Two camera pods hang on the ends of a tilting shaft. Design the piece that joins a pod to the shaft; 100 a year.

Datum: the outside of the pod's flat side wall, on the shaft's axis, with inward positive. The wall is aluminium, 6 mm thick, with a 36.1 mm hole and four M4 threads on a 48 mm circle at 45°. It is flat from 16 mm above the axis to 23 mm below, and falls away beyond. The shaft is 25 mm, ends at +21, and has a key 8 wide and 18 long centred at +10, standing 1.9 mm proud. The key points down. The pod is open at front and back while it is being fitted, and its inside is free to +30.

On the outer side there are 13 mm to the head, of which a rubber V-ring on the shaft needs 6. Its lip runs on your part out to a radius of 17 mm and keeps dust out.

At worst someone leans on the pod's end with 200 N, 140 mm from the shaft. A 3 kg pod is centred 64 mm inward. It must not creep along the shaft.

The piece is a flange with a boss, so it is turned from aluminium bar, with the keyway broached through.

The flange is 60 mm across and 5 mm thick and lies on the outside of the wall. Its top and bottom overhang the flat, but the screws sit 17 mm above and below the axis, where the wall is flat to 0.01 mm. Four countersunk M4 screws hold it, and their heads begin 19.5 mm from the axis, so the seal's lip has a clean face. Flange and V-ring take 11 of the 13 mm.

The 36 mm boss fills the wall's hole, which centres the pod, and runs in to +21, level with the shaft's end. That gives a 26 mm long bore of 25.05 mm against the overhang, 15 N m with someone leaning on the pod. The lean's 28 N m put 28/0.0125 = 2,240 N on the key's side, about 118 MPa on its straight 10 mm, under half of what the aluminium bears.

Two M5 set screws at +13 stop creep. They stand a quarter turn from the key and face the pod's open ends, where a hex key reaches them.

The model, in build123d:

```python
"""Pod hub. z runs inward from the outside of the pod's wall, and +x points down."""

import math
from build123d import *

AXLE_D = 25
KEY_W = 8
KEYWAY_R = 14.5
TILT_END = 118
POD_X = 161
POD_R = 64
POD_HUB_D, POD_HUB_T, POD_HUB_BOSS, POD_HUB_PCD = 60, 5, 36, 48
CLEAR = {2: 2.4, 2.5: 2.9, 3: 3.4, 4: 4.5, 5: 5.5, 6: 6.6, 8: 9}
SLIP = 0.05
FLIP = Rot(180, 0, 0)


def polar(r, angle):
    return r * math.cos(math.radians(angle)), r * math.sin(math.radians(angle))


def facing(point, way):
    """A place whose +z points along way: the mouth of a hole, the seat of a screw."""
    return Plane(origin=point, z_dir=way).location


def circle_of(pcd, count, z=0, start=0, down=False):
    return [Pos(*polar(pcd / 2, start + k * 360 / count), z) * (FLIP if down else Pos()) for k in range(count)]


def turned(*profile, mode=Mode.ADD):
    """Revolves a half section about z. A corner is (diameter, z), or (diameter, z, chamfer)."""
    corners, points = [Vector(c[0] / 2, c[1]) for c in profile], []
    for k, corner in enumerate(corners):
        if len(profile[k]) > 2:
            points += [corner + (corners[n % len(corners)] - corner).normalized() * profile[k][2] for n in (k - 1, k + 1)]
        else:
            points.append(corner)
    with BuildSketch(Plane.XZ) as half:
        Polygon(*[(p.X, p.Y) for p in points], align=None)
    revolve(half.sketch, Axis.Z, mode=mode)


def block(x, y, z, mode=Mode.ADD):
    with Locations((min(x), min(y), min(z))):
        Box(abs(x[1] - x[0]), abs(y[1] - y[0]), abs(z[1] - z[0]), align=Align.MIN, mode=mode)


def holes(places, d, depth):
    with Locations(*places):
        Hole(d / 2, depth)


def countersinks(places, m, depth):
    """For ISO 10642 heads."""
    with Locations(*places):
        CounterSinkHole(CLEAR[m] / 2, 1.12 * m, depth, 90)


def hub_keyway(low, high):
    block((0, KEYWAY_R), (-KEY_W / 2, KEY_W / 2), (low, high), Mode.SUBTRACT)


POD_KEY_Z = TILT_END - 11
POD_HUB_SCREWS = circle_of(POD_HUB_PCD, 4, -POD_HUB_T, 45, down=True)
POD_HUB_KEY_Z = POD_KEY_Z - (POD_X - POD_R)


def pod_hub_set_screw(side):
    return facing((0, side * POD_HUB_BOSS / 2, POD_HUB_KEY_Z + 3), (0, side, 0))


bore, end = AXLE_D + SLIP, TILT_END - (POD_X - POD_R)
with BuildPart() as hub:
    turned((bore, -POD_HUB_T, 0.4), (POD_HUB_D, -POD_HUB_T, 0.5), (POD_HUB_D, 0), (POD_HUB_BOSS, 0), (POD_HUB_BOSS, end, 0.8), (bore, end, 0.4))
    hub_keyway(-POD_HUB_T, end)
    countersinks(POD_HUB_SCREWS, 4, POD_HUB_T)
    holes([pod_hub_set_screw(side) for side in (-1, 1)], 5, 7)

result = hub.part
```
